Inside the rubber thumb of a hand prosthesis sits a stiff core that turns on a friction hinge. With the hinge as origin, x along the thumb and y toward the finger pads, the hinge has a 6.95 mm post and bronze washers 13 mm across; the room between the washers is set by the core itself. Behind the hinge, 7 mm from its axis, a flat shoulder must stop the core 25° toward the finger pads and 53° away from them. The rubber begins at x = 9 mm, where it spans y = -16.6 to 5, and ends at x = 70 mm, round y = -10. Near the thumb's end the core takes 48 N in its plane, and 34 N sideways, where the next hinge slips. 100 a year.

All loads run from the tip to one hinge, so a flat blade does the work. It is laser-cut from 3 mm 7075 sheet, reamed to 7 mm at the hinge and hard anodised 0.025 mm thick. Half of the coat grows outward, so the bore keeps 0.025 mm of play on the post; a 0.05 mm coat would leave none.

The eye has a 6.5 mm radius, so it backs the washers fully. Two flat lands on it meet the shoulder at the two limits and save separate stop pins.

The blade is a wedge, 17 mm deep where the rubber begins and 8 mm from x = 33 mm on. It ends in a round tip at x = 61 mm. Sideways, 34 N on the tip bends it with 34 × 57 = 1.9 N m at the eye. Beside the bore 6 mm of width remains, so the stress is 215 MPa if the washers took nothing, against a yield near 500. The blade drops toward y = -10.5, the middle of the rubber's end, which leaves thick rubber round the tip.

The part in build123d (millimetres):

```python
"""Thumb core. Flat, with the hinge along z and y toward the fingers' pads."""

import math
from build123d import *

FLEX_RANGE = (-25, 53)  # degrees, positive away from the finger pads
NOSE_R = 6.5
SHOULDER = 7
STOP_LAND = (4, 6)
HINGE_D = 7
CORE_T, CORE_H, CORE_L, CORE_UNDER, CORE_ROOT, CORE_WAIST = 3, 8, 61, -14.5, (9, 2.6), 33


def sin(degrees):
    return math.sin(math.radians(degrees))


def cos(degrees):
    return math.cos(math.radians(degrees))


def polar(r, degrees):
    return r * cos(degrees), r * sin(degrees)


def touch(point, r, side):
    """Where a line from the point touches the circle of radius r about the origin."""
    return polar(r, math.degrees(math.atan2(point[1], point[0]) + side * math.acos(r / math.hypot(*point))))


def outline(*points):
    """A face with these corners, facing up."""
    turning = sum(a[0] * b[1] - a[1] * b[0] for a, b in zip(points, points[1:] + points[:1]))
    return Face(Wire.make_polygon(points if turning > 0 else points[::-1]))


def eye(limits, *tail):
    """A friction hinge's leaf: a round nose toward x, two lands that meet the flat shoulder at the limits, and the corners of its tail."""
    low, high = ([(SHOULDER * cos(a) - s * y * sin(a), SHOULDER * sin(a) + s * y * cos(a)) for y in STOP_LAND] for s, a in zip((-1, 1), limits))
    with BuildSketch() as sketch:
        add(outline(*low[::-1], touch(low[0], NOSE_R, 1), touch(high[0], NOSE_R, -1), *high, *tail))
        Circle(NOSE_R)
    return sketch.sketch


def core_outline():
    """The eye, a wedge that drops to the bent thumb's end, and its round tip."""
    tip = (CORE_L - CORE_H / 2, CORE_UNDER + CORE_H / 2)
    blade = [(CORE_ROOT[0], CORE_UNDER), (tip[0], CORE_UNDER), (tip[0], CORE_UNDER + CORE_H), (CORE_WAIST, CORE_UNDER + CORE_H), CORE_ROOT]
    with BuildSketch() as sketch:
        add(Rot(0, 0, 180) * eye(FLEX_RANGE, *[(-x, -y) for x, y in blade]))
        with Locations(tip):
            Circle(CORE_H / 2)
    return sketch.sketch


with BuildPart() as part:
    extrude(core_outline(), CORE_T / 2, both=True)
    Hole(HINGE_D / 2)

result = part.part
```
